We need the last gear of a welding robot's base and shoulder drives, which is also the joint's hollow shaft. Heights run from its outer end.

- Next link: 110 mm pilot, 8 deep; twelve M10 on an 88 mm circle from 15°, 6 mm dowel at 0°.
- Taper bearings: bore 110 at 8–33, bore 80 at 110–130, then a 1 mm grease shield and an M80 × 2 nut to 146.
- Oil seals: bore 120 at 42–49.5, bore 85 at 93–102.
- Pinion: 16 teeth, module 3, shift +0.35, at 52–91, centres 150; ratio 5.25, backlash 0.12.
- Anti-play wheel: 6 thick, bore 95, at 85–91. Three springs, 16 across and 27 long, push its 10 mm posts, which reach 22 deep at 70°, 190° and 310° on a 184 mm circle. Each post ends in a 15 mm flange with an M5 nut behind it.
- Cable liner: 62 outside, snap bead ending 7.5 from the outer end.

Torque is 670 N m, 1,800 at peak. Oil bath. 1,200 a year.

The ratio gives 84 teeth, and the centres ask for a shift of −0.35. At peak the teeth carry 1,800 / 0.126 = 14.3 kN. Over a 32 mm face at module 3, with a form factor near 0.42, that is about 350 MPa at the root. The three 44 mm oil windows leave only 5.2 mm of rim under the roots, 0.77 of a tooth's 6.75 mm depth. A thin-rim factor of 1.7 makes it about 600 MPa there, and 225 MPa at 670 N m, so I take case-hardened 16MnCr5 with ground seats.

Rim and hub are one piece: no joint between them can slip. The rim is 256 mm across and the hub 110, so a forged blank saves most of the cutting.

Diameters step down from the rim to both ends, so every ring slides on without scraping its neighbour's seat. Short cones lead the seal lips onto their tracks. The threads stay out of the hardening, or they would turn brittle.

Three pockets 16.4 mm deep hold the springs and leave half the rim's width behind them, bored through only where the posts stand. A step in the bore, 8 mm from the end, catches the liner's bead. An 8 mm hole takes a pin that holds both wheels' teeth in line until the pinion is in.

The part in build123d (millimetres):

```python
"""Main wheel. Its outer end is at z = -28, so the brief's heights are z + 28."""

import math
from collections import namedtuple
from build123d import *

DRAFT = 1.5
LEAD_IN = 0.5
PITCH = {3: 0.5, 4: 0.7, 5: 0.8, 6: 1, 8: 1.25, 10: 1.5, 12: 1.5, 16: 1.5}  # M12 and M16 fine: plugs and glands
CLEARANCE = {3: 3.4, 4: 4.5, 5: 5.5, 6: 6.6, 8: 9, 10: 11, 16: 18.5}
Ring = namedtuple("Ring", "bore outside width")
Bearing = namedtuple("Bearing", "bore outside width journal housing")  # seats k5 to m5, and M6 to N6
HUB_BEARING = Bearing(110, 150, 25, 110.03, 149.97)  # 32922
TAIL_BEARING = Bearing(80, 110, 20, 80.025, 109.975)  # 32916
HUB_SEAL = Ring(120, 140, 7.5)
TAIL_SEAL = Ring(85, 100, 9)
TRACK_RELIEF = 0.1  # a seal's track or a pilot is this much under the seat of a ring that passes over it
HUB_NUT = Ring(80, 105, 15)
GREASE_SHIELD = Ring(80.1, 110, 1)
SCISSOR_SLEEVE = (5.4, 10, 15, 1.5)
Gear = namedtuple("Gear", "module teeth low high backlash shift", defaults=[0])
SHIFT = 0.35
MAIN_WHEEL, OUTPUT_PINION = Gear(3, 84, 25, 57, 0.12, -SHIFT), Gear(3, 16, 24, 63, 0.12, SHIFT)
SCISSOR_WHEEL = MAIN_WHEEL._replace(low=MAIN_WHEEL.high, high=OUTPUT_PINION.high)
Spring = namedtuple("Spring", "wire outside coils free fitted")
SCISSOR_SPRING, SPRING_POCKET = Spring(3, 16, 5, 32, 27), 16.4
SCISSOR_CIRCLE, SCISSOR_ANGLES, SCISSOR_PILOT, SCISSOR_POST, SCISSOR_FLOAT = 184, (70, 190, 310), 95, 22, 0.15
SETTING_PIN = (-62, 0)  # a pin through both wheels holds their teeth in line until the pinion is in
HUB_END = -28
HUB_TAIL = 119
HUB_BORE = 62
HUB_BOLT_CIRCLE = 88
HUB_STEP = HUB_END + 8
HUB_RECESS = 8
HUB_SEAL_AT = 14
TAIL_SEAL_AT = 74
TAIL_BEARING_AT = 82
SEAL_CONE = (2, 6)  # leads a lip onto its track: rise and length
WHEEL_WINDOWS = (3, 44, 188)  # count, size, circle
AXES = {"X": Vector(1, 0, 0), "Y": Vector(0, 1, 0), "Z": Vector(0, 0, 1)}
CUT = Mode.SUBTRACT


def point(axis, at, level):
    u, v = at
    return Vector({"X": (level, u, v), "Y": (u, level, v), "Z": (u, v, level)}[axis])


def on(axis, at, level, way=1, turn=0):
    """A place whose z runs along the axis, or against it."""
    return Plane(point(axis, at, level), point(axis, polar(1, turn), 0), AXES[axis] * way).location


def polar(radius, angle, about=(0, 0)):
    return about[0] + radius * math.cos(math.radians(angle)), about[1] + radius * math.sin(math.radians(angle))


def heading(a, b):
    return math.degrees(math.atan2(b[1] - a[1], b[0] - a[0]))


def bolt_circle(diameter, count, start=0, about=(0, 0)):
    return [polar(diameter / 2, start + 360 * k / count, about) for k in range(count)]


def face(plan):
    """The sketch inside a plan."""
    with BuildSketch() as sketch:
        if len(plan) == 1:
            with Locations(plan[0][:2]):
                Circle(plan[0][2])
        else:
            pairs = list(zip(plan, plan[1:] + plan[:1]))
            outward = [heading(a, b) - math.degrees(math.acos((a[2] - b[2]) / math.dist(a[:2], b[:2]))) for a, b in pairs]
            with BuildLine():
                for k, (a, b) in enumerate(pairs):
                    sweep = (outward[k] - outward[k - 1]) % 360 - 360 * (a[2] < 0)
                    ThreePointArc(*[polar(a[2], outward[k - 1] + sweep * part, a) for part in (0, 0.5, 1)])
                    Line(polar(a[2], outward[k], a), polar(b[2], outward[k], b))
            make_face()
    return sketch.face()


def chamfered(profile):
    points = []
    for before, here, after in zip(profile[-1:] + profile, profile, profile[1:] + profile[:1]):
        points += [polar(here[2], heading(here, to), here) for to in (before, after)] if here[2:] else [here]
    return points


def pad(axis, plan, start, end, draft=DRAFT, edge=0, mode=Mode.ADD):
    """A plan extruded from start to end, with draft, and a radius round its far edge."""
    place = on(axis, (0, 0), start, math.copysign(1, end - start))
    if Plane(place).y_dir.dot(point(axis, (0, 1), 0)) < 0:
        plan = [(u, -v, radius) for u, v, radius in reversed(plan)]
    with BuildPart() as block:
        extrude(face(plan), abs(end - start), dir=(0, 0, 1), taper=draft)
        if edge:
            fillet(block.faces().sort_by(Axis.Z)[-1].edges(), edge)
    add(place * block.part, mode=mode)


def turned(profile, place=Location(), mode=Mode.ADD):
    with BuildPart() as body:
        with BuildSketch(Plane.XZ):
            Polygon(*chamfered(profile), align=None)
        revolve(axis=Axis.Z)
    add(place * body.part, mode=mode)


Cut = namedtuple("Cut", "kind name axis places size mouth floor frame", defaults=[None])  # a slanted cut has a frame of its own


def milled(name, axis, plan, mouth, floor):
    return Cut("mill", name, axis, plan, 0, mouth, floor)


def hole(kind):
    return lambda name, axis, places, size, mouth, floor: Cut(kind, name, axis, places, size, mouth, floor)


seat, recess, drilled, tapped, reamed, countersunk = map(hole, ("seat", "recess", "drill", "tap", "ream", "sink"))
DRILL_POINT = math.tan(math.radians(20))
TAP_RUNOUT, REAM_RUNOUT, REAM_STOCK, SUNK_HEAD = 2, 1, (0.2, 0.5), 2.24


def core_size(cut):
    """The drill that goes before a tap or a reamer."""
    return round(cut.size - (PITCH[cut.size] if cut.kind == "tap" else REAM_STOCK[cut.size > 13]), 1)


def hole_profile(cut):
    r, depth = cut.size / 2, abs(cut.mouth - cut.floor)
    if cut.kind == "seat":
        return [(0, 0), (r + LEAD_IN, 0), (r, -LEAD_IN), (r, -depth), (0, -depth)]
    if cut.kind == "recess":
        return [(0, 0), (r, 0), (r, -depth), (0, -depth)]
    if cut.kind == "sink":
        head, r = SUNK_HEAD * r, CLEARANCE[cut.size] / 2
        return [(0, 0), (head, 0), (r, r - head), (r, -depth), (0, -depth)]
    if cut.kind == "drill":
        return [(0, 0), (r, 0), (r, -depth), (0, -depth - r * DRILL_POINT)]
    core, end = core_size(cut) / 2, depth + (TAP_RUNOUT * PITCH[cut.size] if cut.kind == "tap" else REAM_RUNOUT)
    return [(0, 0), (r, 0), (r, -depth), (core, -depth), (core, -end), (0, -end - core * DRILL_POINT)]


def machine(cuts):
    tools = []
    for cut in cuts:
        with BuildPart() as tool:
            if cut.kind in ("mill", "undercut"):
                pad(cut.axis, cut.places, cut.mouth, cut.floor, draft=0)
                places = [Location()]
            elif cut.kind == "rim":
                pad(cut.axis, cut.places, cut.mouth, cut.floor, draft=0)
                pad(cut.axis, [cut.size], cut.mouth, cut.floor, draft=0, mode=CUT)
                places = [Location()]
            else:
                turned(hole_profile(cut))
                places = [on(cut.axis, at, cut.mouth, math.copysign(1, cut.mouth - cut.floor)) for at in cut.places]
        tools += [(cut.frame or Location()) * place * tool.part for place in places]
    if tools:
        add(tools, mode=CUT)


def tip(gear):
    return round(gear.module * (gear.teeth + 2 + 2 * gear.shift), 2)


def flank(module, teeth, backlash, shift=0):
    """One side of a 20 degree tooth gap that lies on +x, from the root outward."""
    pitch, pressure = module * teeth / 2, math.radians(20)
    base, root, top = pitch * math.cos(pressure), pitch - (1.25 - shift) * module, pitch + (1 + shift) * module
    half = (math.pi / 2 + backlash / 2 / module - 2 * shift * math.tan(pressure)) / teeth - math.tan(pressure) + pressure
    radii = [max(base, root) + (top - max(base, root)) * (k / 4) ** 1.5 for k in range(5)]
    curve = [polar(r, math.degrees(half + math.tan(a := math.acos(base / r)) - a)) for r in radii]
    return [polar(root, math.degrees(half))] * (root < base) + curve


def toothed(profile, gear):
    """A turned blank with its rim of teeth; one tooth stands on +x."""
    side, core = flank(gear.module, gear.teeth, gear.backlash, gear.shift), tip(gear) / 2 - 2.25 * gear.module - 0.3
    turned([(core, z) if r == tip(gear) / 2 else (r, z, *edge) for r, z, *edge in profile])
    gap = [(x, -y) for x, y in reversed(side)] + side
    edges = []
    for k in range(gear.teeth):
        points = [Vector(p).rotate(Axis.Z, 360 * (k + 0.5) / gear.teeth) for p in gap]
        edges += [Edge.make_three_point_arc(*three) for three in (points[:3], points[2:5], points[-5:-2], points[-3:])]
        edges += [Edge.make_line(*two) for two in [*zip(points[4:-5], points[5:-4]), (points[-1], points[0].rotate(Axis.Z, 360 / gear.teeth))]]
    extrude(Pos(0, 0, gear.low) * Face(Wire(edges), [Wire.make_circle(core - 0.3)]), gear.high - gear.low, dir=(0, 0, 1))


HUB_SCREWS, HUB_DOWEL = bolt_circle(HUB_BOLT_CIRCLE, 12, 15), (HUB_BOLT_CIRCLE / 2, 0)
SCISSOR_POSTS, SCISSOR_JOURNAL = [polar(SCISSOR_CIRCLE / 2, angle) for angle in SCISSOR_ANGLES], SCISSOR_PILOT - 0.03
SCISSOR_TURN = math.degrees(2 * MAIN_WHEEL.backlash / (MAIN_WHEEL.module * MAIN_WHEEL.teeth))
SPRING_SEATS = [polar(SCISSOR_SLEEVE[1] / 2 + SCISSOR_SPRING.fitted, angle - 90, polar(SCISSOR_CIRCLE / 2, angle + SCISSOR_TURN)) for angle in SCISSOR_ANGLES]
HUB_PILOT, HUB_NUT_AT = HUB_BEARING.bore - TRACK_RELIEF, TAIL_BEARING_AT + TAIL_BEARING.width + GREASE_SHIELD.width


def seal_track(seal, journal, start, end):
    """A track from its shoulder to its end, and the cone from there down to a journal."""
    foot = end + math.copysign(SEAL_CONE[1], end - start)
    shoulder = [(seal.bore / 2 - SEAL_CONE[0], foot)] if seal.bore - journal > 3 * SEAL_CONE[0] else []
    return [(seal.bore / 2, start), (seal.bore / 2, end), *shoulder, (journal / 2, foot)]


def spring_pocket(angle, post, end):
    """A trough from a post to the flat that the spring stands on."""
    levels = MAIN_WHEEL.high, MAIN_WHEEL.high - SPRING_POCKET
    return [milled("spring pocket", "Z", [(*post, SPRING_POCKET / 2), (*polar(9, angle + 90, end), SPRING_POCKET / 2)], *levels),
            milled("spring seat", "Z", [(*polar(side * (SPRING_POCKET + 1) / 2, angle, polar(5.5, angle + 90, end)), 5.5) for side in (-1, 1)], *levels)]


def wheel_holes(gear):
    return [recess("oil windows", "Z", bolt_circle(WHEEL_WINDOWS[2], WHEEL_WINDOWS[0]), WHEEL_WINDOWS[1], gear.high, gear.low - 1), reamed("setting pin", "Z", [SETTING_PIN], 8, gear.high, gear.low - 1)]


MAIN_WHEEL_PROFILE = [(HUB_BORE / 2 + 1, HUB_END, LEAD_IN), (HUB_PILOT / 2, HUB_END, 1), (HUB_PILOT / 2, HUB_END + HUB_RECESS), (HUB_BEARING.journal / 2, HUB_END + HUB_RECESS + 1),
                      *reversed(seal_track(HUB_SEAL, HUB_BEARING.journal, MAIN_WHEEL.low, HUB_SEAL_AT)), (tip(MAIN_WHEEL) / 2, MAIN_WHEEL.low, LEAD_IN),
                      (tip(MAIN_WHEEL) / 2, MAIN_WHEEL.high, LEAD_IN), (SCISSOR_JOURNAL / 2, MAIN_WHEEL.high), (SCISSOR_JOURNAL / 2, SCISSOR_WHEEL.high, LEAD_IN),
                      *seal_track(TAIL_SEAL, TAIL_BEARING.journal, SCISSOR_WHEEL.high, TAIL_SEAL_AT - 2),
                      (TAIL_BEARING.journal / 2, HUB_NUT_AT - 4), (HUB_NUT.bore / 2 - 1.5, HUB_NUT_AT - 4), (HUB_NUT.bore / 2 - 1.5, HUB_NUT_AT), (HUB_NUT.bore / 2, HUB_NUT_AT),
                      (HUB_NUT.bore / 2, HUB_TAIL, 1), (HUB_BORE / 2, HUB_TAIL, 1), (HUB_BORE / 2, HUB_STEP), (HUB_BORE / 2 + 1, HUB_STEP)]
MAIN_WHEEL_CUTS = [tapped("hub screws", "Z", HUB_SCREWS, 10, HUB_END, HUB_END + 20), reamed("dowel", "Z", [HUB_DOWEL], 6, HUB_END, HUB_END + 9),
                   *(cut for alike in zip(*map(spring_pocket, SCISSOR_ANGLES, SCISSOR_POSTS, SPRING_SEATS)) for cut in alike), *wheel_holes(MAIN_WHEEL),
                   recess("room for the nuts", "Z", SCISSOR_POSTS, 18, MAIN_WHEEL.low, MAIN_WHEEL.high - SCISSOR_POST + SCISSOR_SLEEVE[3] + SCISSOR_FLOAT),
                   drilled("ways for the posts", "Z", SCISSOR_POSTS, SCISSOR_SLEEVE[1] + 1, MAIN_WHEEL.low, MAIN_WHEEL.high - SPRING_POCKET + 1)]
profile = MAIN_WHEEL_PROFILE
gear = MAIN_WHEEL
cuts = MAIN_WHEEL_CUTS

with BuildPart() as shaft:
    toothed(profile, gear)
    machine(cuts)

result = shaft.part
```
